A long steel probe pierces vial caps and buckles if too much of it stands free. We need a sleeve under its holder to shorten that free length.

Measured down from the holder's underside, on the probe's axis:
- The holder has an M8 thread going 15.3 mm up from that face.
- The probe is 316 tube, 2.3 mm outside and 0.8 mm inside, and is pushed in from above after the sleeve is fitted.
- A fixed guide lies 226 mm below at the top of the stroke and 51 mm below at the bottom.
- The column's front face is 11 mm from the axis.

The drive can stall at 67 N. The probe also senses liquid by its capacitance, so it must stay insulated from the metalwork. Solvent may drip on the sleeve. One per machine, 300 machines a year.

Insulation rules out metal, and the part is round, so I turn it from acetal.

It hangs 38 mm below the holder. At the bottom of the stroke that leaves 13 mm above the guide; at the top, the free probe is 226 - 38 = 188 mm. Taken as fixed at the sleeve and pinned at the guide, the tube buckles at π²EI/(0.7 x 188)², about 149 N, roughly twice the stall force.

Only the lowest 12 mm is a close bore, 2.5 mm on the 2.3 mm probe. That is where the support counts. Above it the bore opens to 4 mm, which is easier to drill and lets the probe drop in from above; a short taper leads it into the close part.

The body is 12.7 mm in diameter, 4.6 mm clear of the column. The M8 thread has a 2 mm relief under it, so the shoulder seats squarely on the holder and sets the sleeve upright.

The part in build123d (millimetres):

```python
"""Probe sleeve. The close bore at its lower end steadies the top of the probe's free length."""

from build123d import *

SLEEVE_D = 12.7
SLEEVE_L = 38
SLEEVE_BORE = 4
SLEEVE_LAND = 12
GUIDE_BORE = 2.5


def turned(*profile):
    """A profile of (diameter, z) corners revolved about z."""
    with BuildPart() as part:
        with BuildSketch(Plane.XZ):
            Polygon(*[(d / 2, z) for d, z in profile], align=None)
        revolve(axis=Axis.Z)
    return part.part


land = SLEEVE_LAND - SLEEVE_L

result = turned((GUIDE_BORE, -SLEEVE_L), (SLEEVE_D, -SLEEVE_L), (SLEEVE_D, 0), (6.4, 0), (6.4, 2), (8, 2), (8, 13.2), (6.4, 14),
              (SLEEVE_BORE, 14), (SLEEVE_BORE, land), (GUIDE_BORE, land - 0.3))
```
